A pipetting head has two plungers side by side, 50 mm apart in x. In each, a lead screw's nut has to push a piston without turning. Design the piece that joins nut, piston and guides.

From the screw's axis, with y to the rear:
- The nut comes from above. Its body is 10.2 mm across. Its flange, 22 mm across, stays on top and has four holes on a 16 mm circle at 45 degrees to x and y. M3 screws pass on into the piston.
- The piston's stem, 22 mm across, comes from below. Nut and piston must share one axis.
- Two guide rods, 6 mm, stand at y -24 and 24. Bought bushes for them are 8 mm outside, with a 7 mm body and a 1 mm flange underneath.
- An 8 mm inductive switch looks down at y 38.
- Thrust peaks at 200 N, which the bushes pass to the rods when a tip is ejected. Motor torque is 0.42 N m.
- 200 a year.

Alignment matters more than strength here: a nut and piston on different axes would push the piston's seal sideways. I mill the piece from 6061 plate and finish all the seats from the underside in one set-up. These are a 10.25 mm bore for the nut, a 22.03 mm recess 1.5 mm deep for the stem, and two 8 mm holes for the bushes.

The plate is 8 mm thick, enough for the bush's 7 mm body. In ejection each bush carries 100 N, 13 mm outside the stem. That makes 1,300 N mm and only about 3 N/mm². The 0.42 N m motor torque becomes 9 N at each rod, 48 mm apart.

The outline is a slim diamond, 44 mm wide, which leaves 6 mm to its neighbour. It tapers towards the rods to save weight. The rear end runs on to y 44, so it covers the switch. Corners are rounded to 4 mm, and the finished piece is tumbled and anodised.

The model, in CadQuery:

```python
"""Crosshead."""

import math
import cadquery as cq

PLATE = 8
NUT_CIRCLE = 16
STEM_PILOT = 1.5
STEM_SEAT, NUT_SEAT = 22.03, 10.25  # in the crosshead
ROD_Y = 24
PUMP_SWITCH_Y = 38

CLEARANCE = {3: 3.4, 4: 4.5, 5: 5.5, 6: 6.6}
LEAD_IN = 0.4

NUT_PITCH = NUT_CIRCLE / math.sqrt(2)

crosshead = (
    cq.Workplane("XY")
    .polyline([(-8, -ROD_Y - 8), (8, -ROD_Y - 8), (22, -6), (22, 6), (8, PUMP_SWITCH_Y + 6), (-8, PUMP_SWITCH_Y + 6), (-22, 6), (-22, -6)])
    .close()
    .extrude(PLATE)
    .edges("|Z")
    .fillet(4)
    .faces(">Z")
    .workplane(origin=(0, 0, 0))
    .hole(NUT_SEAT)  # reamed, to centre the lead nut
    .rarray(NUT_PITCH, NUT_PITCH, 2, 2)
    .hole(CLEARANCE[3])
    .faces("<Z")
    .workplane(origin=(0, 0, 0))
    .hole(STEM_SEAT, STEM_PILOT)  # centres the piston
    .pushPoints([(0, -ROD_Y), (0, ROD_Y)])
    .cskHole(8, 8 + 2 * LEAD_IN, 90)  # reamed for the bushes, with a chamfer that guides them in
)

result = crosshead
```
